An M8 inductive switch has to tell where a gripper's jaw is. Your part is the target it sees. It sits in a pocket in the steel jaw and is moved along by an M2.5 screw, pitch 0.45, that turns but doesn't travel.

Measure from the screw's axis. The jaw's underside is 4.2 mm towards the switch, and the switch's face 4.8 mm. The pocket's floor is 2.7 mm the other way. The pocket is 10 wide and 18.4 long along the screw, and the target needs at least 14 mm of adjustment in it. It must not turn with the screw, nor ever touch the housing, which slides past 0.1 mm below the jaw's underside. There's no load beyond the setting torque. Two go in each gripper, so 6,000 a year.

The simplest target is a square nut. Steel gives the switch a good signal, and at 6,000 a year a small press tool suits a plain block with one hole. It is pressed along the screw's axis with a core rod for the hole, sintered, tapped and blackened.

Length is a trade between thread and adjustment. At 4 mm the nut has almost nine turns of thread and can move 18.4 − 4 = 14.4 mm.

Its section is 6.6 x 6.6, placed off-centre on the screw. On the switch side it reaches 4.0 mm from the axis. That leaves it 0.2 inside the jaw's underside, safe from the housing, and 0.8 from the switch. On the far side it reaches 2.6, just 0.1 short of the pocket's floor. The flat floor therefore stops it turning after about two degrees, and no key is needed. The corners are rounded to 0.4.

The part in CadQuery (millimetres):

```python
"""Switch cam. Z is the screw's axis, and the switch lies toward -Y."""

import cadquery as cq

GUIDE_Z = 28
GUIDE_GAP = 0.1
JAW_Z = GUIDE_Z + GUIDE_GAP
CAM_POCKET_Z = 35
CAM_LENGTH, CAM_WIDTH, CAM_R, CAM_SUNK, CAM_PLAY = 4, 6.6, 0.4, 0.2, 0.1
CAM_TAP_D = 2.5
CAM_SCREW_Z = 32.3

face, foot = JAW_Z + CAM_SUNK - CAM_SCREW_Z, CAM_POCKET_Z - CAM_PLAY - CAM_SCREW_Z
cam = (
    cq.Workplane("XY")
    .box(CAM_WIDTH, foot - face, CAM_LENGTH)
    .translate((0, (face + foot) / 2, 0))
    .edges("|Z")
    .fillet(CAM_R)
    .faces(">Z")
    .workplane(origin=(0, 0, 0))
    .hole(CAM_TAP_D)
)

result = cam
```
